- Part of the wall between a high-voltage room and the locked transformer room behind it. If an arc strikes in the cubicle in front, its gas must pass through here and not return.
- Datum: left edge at the floor, seen from the high-voltage room.
- Width to fill: 765. Ceiling: 2490 above the floor.
- Left neighbour: a wall section with an edge 50 deep. Right neighbour: an upright with a face 50 deep. Both lie behind the front plane.
- The cubicle's back is 8 mm in front. It has two relief flaps, 400 wide and 340 high, centred on x = 250 at heights 860 and 1620. They tear open at 10 kPa and swing through, hinged at the top.
- A rubber seal fills the 8 mm gap. It ends at x = 490 and needs at least 20 mm of flat face beside each opening.
- Indoors; 150 a year.

This is a wall with two holes that must stay flat where the seal bears. I fold it from 2 mm S235 as a shallow pan: the front is one plane, and both long edges turn back 50. Those flanges stiffen the 2490 height, and match the 50 mm faces on either side for welding.

The windows are 430 x 370, which leaves 15 round each flap, so that a torn edge doesn't catch as it swings. The right edge of a window is then at x = 465, and the seal keeps 25 of face. Window corners have a 5 mm radius.

Laser cutting makes outline and windows in one setting, before the two bends. Their inside radius is 4.5.

The part in FreeCAD (millimetres):

```python
"""Feeder partition."""

import FreeCAD as App
import Part
from FreeCAD import Vector

LENGTH, WALL_TOP, WALL = 6000, 2650, 80
SHEET = 2
BASE_H = 160
CORNER_W = 290
PAN_R = 4.5
HV_DOOR_W = 1610
HV_DOOR_X = LENGTH - CORNER_W - HV_DOOR_W
PARTITION = 50
PLINTH_H = 50
HV_W = 500
HV_X = [HV_DOOR_X + HV_DOOR_W / 2 + k * HV_W for k in (-1, 0, 1)]
FLAP_W = 400
FLAP_H = 340
FLAP_Z = (810, 1570)
FLAP_ROOM = 15


def about(size, middle=0):
    """The two ends of a size that lies evenly about its middle."""
    return middle - size / 2, middle + size / 2


def bent_block(width, height, inset, radius):
    """A block set in from the pan's outside, with its two bends rounded."""
    block = Part.makeBox(width - 2 * inset, PARTITION, height, Vector(inset, inset, 0))
    bends = [e for e in block.Edges
             if abs(e.CenterOfMass.y - inset) < 1e-6 and abs(e.CenterOfMass.z - height / 2) < 1e-6]
    return block.makeFillet(radius, bends)


def oblong(us, vs, radius):
    """A rectangle between two pairs of ends, with rounded corners, as deep as the sheet."""
    block = Part.makeBox(us[1] - us[0], SHEET, vs[1] - vs[0], Vector(us[0], 0, vs[0]))
    corners = [e for e in block.Edges if abs(e.CenterOfMass.y - SHEET / 2) < 1e-6]
    return block.makeFillet(radius, corners)


def partition_pan(width):
    height = WALL_TOP - BASE_H
    outside = bent_block(width, height, 0, PAN_R + SHEET)
    inside = bent_block(width, height, SHEET, PAN_R)
    return outside.cut(inside)


def relief_windows(middles, foot):
    """The way of the cubicles' relief flaps."""
    return [oblong(about(FLAP_W + 2 * FLAP_ROOM, x), about(FLAP_H + 2 * FLAP_ROOM, foot + z), 5)
            for x in middles for z in FLAP_Z]


start, end = HV_X[1] + HV_W / 2, LENGTH - WALL
piece = partition_pan(end - start)
for window in relief_windows([x - start for x in HV_X if start < x < end], PLINTH_H):
    piece = piece.cut(window)

result = piece
Part.show(result)
```
